Rear half of a robot's floor-length skirt: a cover that carries no load. Origin on the floor between the wheels, +y to the rear, z up, in mm.

- It meets the front half at y = 20, on a smooth curve through about these half widths: 280 at z 40, 259 at 200, 238 at 290, 191 at 490, 137 at 700, 101 at 860.
- It clears the floor by 25. The torso starts at z 860, and the skirt may grow by 1.2.
- Rear castors at (±170, 170) sweep a radius of 49, up to z 50.
- A battery pack 193 wide, between z 138 and 317, slides out to the rear. Boards and their leads, up to z 480, need a hand's access.
- A cover closes that access, with M4 screws at x ±107, z 146, 296, 446 and 596, into tapped discs that are bonded inside the skirt.
- Charging socket M16 at x 24, and breaker M12 at x −24, both at z 665.
- Two M8 screws inside, at x ±16, z 826, are driven from behind.
- Indoors; 300 a year.

This is a large, thin cover at a modest volume, so I form it from ABS with a 3 mm wall and rout the openings. The tool pulls to the rear, and the sides have 2° of draft from the seam.

In plan the hem is a rounded square. A plain ellipse of the same width and depth would cut into the castors' sweep; the fuller corners clear it. Higher up the section narrows to the waist. The top edge stops at z 857.5, which leaves 2.5 mm for growth.

The access opening is 200 × 478 mm, from z 132 to 610. Its lower edge lies below the pack, which can slide straight out with 3.5 mm on each side, and its height gives a hand room over the boards. The corners are rounded to 14 mm.

Socket and breaker get holes of 16.3 and 12.3 mm, and the cover's screws 4.5 mm. Two 20 mm holes at z 826 let the M8 screws, with their 13 mm heads, and the driver through.

The model, in CadQuery:

```python
"""Skirt back."""

import math
import cadquery as cq

SIDES = (1, -1)
WALL = 3
DRAFT = 2
FOOT = 10  # each body runs this far past its parting, for the forming tool
TRIM = 0.09  # each trimmed edge stands back this much, for the bond line
SEAM_Y = 20  # parting of the skirt's halves
HEM_Z = 25
WAIST_Z = 860
WAIST_GAP = 2.5
# z, half width, front y, back y, fullness in front, fullness behind; plinth and groove are on the front half only
SKIRT = [
    (-10, 281, -286, 266, 3, 2.7),
    (40, 280, -284, 263, 3, 2.7),
    (90, 278, -281, 259, 3, 2.7),
    (124, 276, -277, 255, 3, 2.7),
    (140, 274, -276, 253, 3, 2.7),
    (152, 271, -274, 251, 3, 2.7),  # edge of the plinth
    (156, 270, -262, 250, 2.85, 2.7),
    (160, 269, -240, 250, 2.5, 2.7),
    (164, 268, -230, 249, 2.3, 2.7),  # floor of the groove
    (172, 266, -230, 248, 2.3, 2.7),
    (188, 262, -230, 246, 2.3, 2.7),
    (196, 260, -230, 245, 2.3, 2.7),
    (200, 259, -241, 244, 2.55, 2.7),
    (204, 258, -257, 244, 2.85, 2.7),  # lip over the groove
    (220, 254, -255, 242, 2.85, 2.7),
    (244, 248, -251, 239, 2.85, 2.7),
    (290, 238, -244, 232, 2.8, 2.7),
    (380, 217, -229, 218, 2.75, 2.7),
    (490, 191, -208, 200, 2.7, 2.7),
    (600, 163, -182, 179, 2.6, 2.6),
    (700, 137, -152, 157, 2.5, 2.6),
    (775, 118, -122, 137, 2.4, 2.6),
    (825, 107, -92, 118, 2.4, 2.6),
    (860, 101, -72, 106, 2.4, 2.6),
    (895, 97, -62, 101, 2.4, 2.6),
]
BACK_PAD_Y = 108
HATCH_Z = 371
HATCH_WINDOW = (200, 478)
HATCH_SCREWS = [(s * 107, HATCH_Z + 150 * (k - 1.5)) for s in SIDES for k in range(4)]  # x, z
INLET_X, INLET_Z, CHARGE_D, BREAKER_D = 24, 665, 16, 12
CLEAR = {4: 4.5}  # clearance holes
WAIST_SCREW_Z = 826
WAIST_SCREW_XS = (16, -16)
PLUG_HOLE = 20


def glide(rows, steps):
    """Rows on the smooth curve that the given rows steer, from the first to the last."""
    past = lambda a, b: tuple(2 * u - v for u, v in zip(a, b))
    steer, out = [past(rows[0], rows[1]), *rows, past(rows[-1], rows[-2])], []
    for k in range(len(rows) - 1):
        for t in (i / steps for i in range(steps + (k == len(rows) - 2))):
            weights = ((1 - t) ** 3, 3 * t**3 - 6 * t * t + 4, -3 * t**3 + 3 * t * t + 3 * t + 1, t**3)
            out.append(tuple(sum(w * v for w, v in zip(weights, column)) / 6 for column in zip(*steer[k : k + 4])))
    return out


def arch(half, depth, across, up, count):
    """Even steps over half a section, foot to foot: across it as 1 to -1, and the height. Fullness both ways: 2 an ellipse, 5 nearly square."""
    turns = [k * math.pi / 400 for k in range(401)]
    fine = [(1, -FOOT), *((math.copysign(abs(math.cos(t)) ** (2 / across), math.cos(t)), depth * abs(math.sin(t)) ** (2 / up)) for t in turns), (-1, -FOOT)]
    run = [0]
    for a, b in zip(fine, fine[1:]):
        run.append(run[-1] + math.hypot(half * (b[0] - a[0]), b[1] - a[1]))
    points, i = [fine[0]], 0
    for k in range(1, count):
        s = run[-1] * k / count
        while run[i + 1] <= s:
            i += 1
        t = (s - run[i]) / (run[i + 1] - run[i])
        points.append(tuple(u + (v - u) * t for u, v in zip(fine[i], fine[i + 1])))
    return [*points, fine[-1]]


def way(line, k):
    """The direction of a row of points at its k-th."""
    return sum(((line[i + 1] - line[i]).normalized() for i in (k - 1, k) if 0 <= i < len(line) - 1), cq.Vector()).normalized()


def arches(rows, pull, wall, count):
    """The drafted sections of a half body by rows (one edge point, the other, depth, fullness both ways), rising along pull; with wall, those of the room inside it."""
    edges, grid = [[r[0] for r in rows], [r[1] for r in rows]], []
    middle = len(rows) // 2
    hand = math.copysign(1, way(edges[0], middle).cross(pull).dot(edges[0][middle] - edges[1][middle]))
    for k, (a, b, *section) in enumerate(rows):
        out_a, out_b = way(edges[0], k).cross(pull) * hand, way(edges[1], k).cross(pull) * -hand
        lean = lambda c, h: (out_a * (1 + c) + out_b * (1 - c)) * (h * math.tan(math.radians(DRAFT)) / 2)
        grid.append([(a + b) * 0.5 + (a - b) * (c / 2) + pull * h - lean(c, h) for c, h in arch((a - b).Length / 2, *section, count)])
    columns = list(zip(*grid))
    grid = [[p - way(columns[i], k).cross(way(line, i)).normalized() * (hand * wall) for i, p in enumerate(line)] for k, line in enumerate(grid)]
    for k in (0, -1):
        square = (rows[k][0] - rows[k][1]).cross(pull).normalized()
        level = sum(p.dot(square) for p in grid[k]) / (count + 1)
        grid[k] = [p + square * (level - p.dot(square)) for p in grid[k]]
    return [cq.Edge.makeSpline(line, parameters=list(range(count + 1))) for line in grid]


def half_body(sections):
    return cq.Solid.makeLoft([cq.Wire.assembleEdges([section, cq.Edge.makeLine(section.endPoint(), section.startPoint())]) for section in sections])


def skirt_body(wall=0):
    """The back half of the skirt; with wall, the room inside it."""
    rows = [
        (cq.Vector(half, SEAM_Y, z), cq.Vector(-half, SEAM_Y, z), back - SEAM_Y, fullness, fullness)
        for z, half, _, back, _, fullness in glide(SKIRT, 3)
    ]
    return half_body(arches(rows, cq.Vector(0, 1, 0), wall, 24))


BODY = skirt_body()
BACK_FACE = max(BODY.Faces(), key=lambda f: f.Area())


def skirt_spot(x, z):
    """The plane that touches the skirt's back, looking outward."""
    point = cq.Vector(x, 200, z)
    for _ in range(12):
        foot = BACK_FACE.positionAt(*BACK_FACE.paramAt(point))
        normal = BACK_FACE.normalAt(foot)
        step = (foot - point).dot(normal) / normal.y
        point += cq.Vector(0, step, 0)
        if abs(step) < 1e-6:
            break
    return cq.Plane(point, cq.Vector(0, 0, 1).cross(normal), normal)


CHARGE_AT, BREAKER_AT = (skirt_spot(s * INLET_X, INLET_Z) for s in SIDES)
HATCH_SPOTS = [skirt_spot(x, z) for x, z in HATCH_SCREWS]
PLUG_SPOTS = [skirt_spot(x, WAIST_SCREW_Z) for x in WAIST_SCREW_XS]


def skirt_back_holes():
    return [(CHARGE_AT, CHARGE_D + 0.3), (BREAKER_AT, BREAKER_D + 0.3), *((spot, CLEAR[4]) for spot in HATCH_SPOTS), *((spot, PLUG_HOLE) for spot in PLUG_SPOTS)]


def drill(part, holes, reach=6 * WALL):
    for plane, d in holes:
        part = part.cut(cq.Workplane(plane).workplane(offset=-reach / 2).circle(d / 2).extrude(reach))
    return part


# One wall of the half body, trimmed at its parting and its ends
trimmed = cq.Workplane("XY", origin=(0, SEAM_Y + TRIM, HEM_Z + TRIM)).box(
    800, 500, WAIST_Z - WAIST_GAP - HEM_Z - 2 * TRIM, centered=(True, False, False)
)
skirt = cq.Workplane(obj=BODY).intersect(trimmed).cut(cq.Workplane(obj=skirt_body(WALL)))

# The opening in the skirt's back
window = (
    cq.Workplane(cq.Plane((0, BACK_PAD_Y, HATCH_Z), (-1, 0, 0), (0, 1, 0)))
    .rect(*HATCH_WINDOW)
    .extrude(200)
    .edges("|Y")
    .fillet(14)
)
skirt = skirt.cut(window)

result = drill(skirt, skirt_back_holes())
```
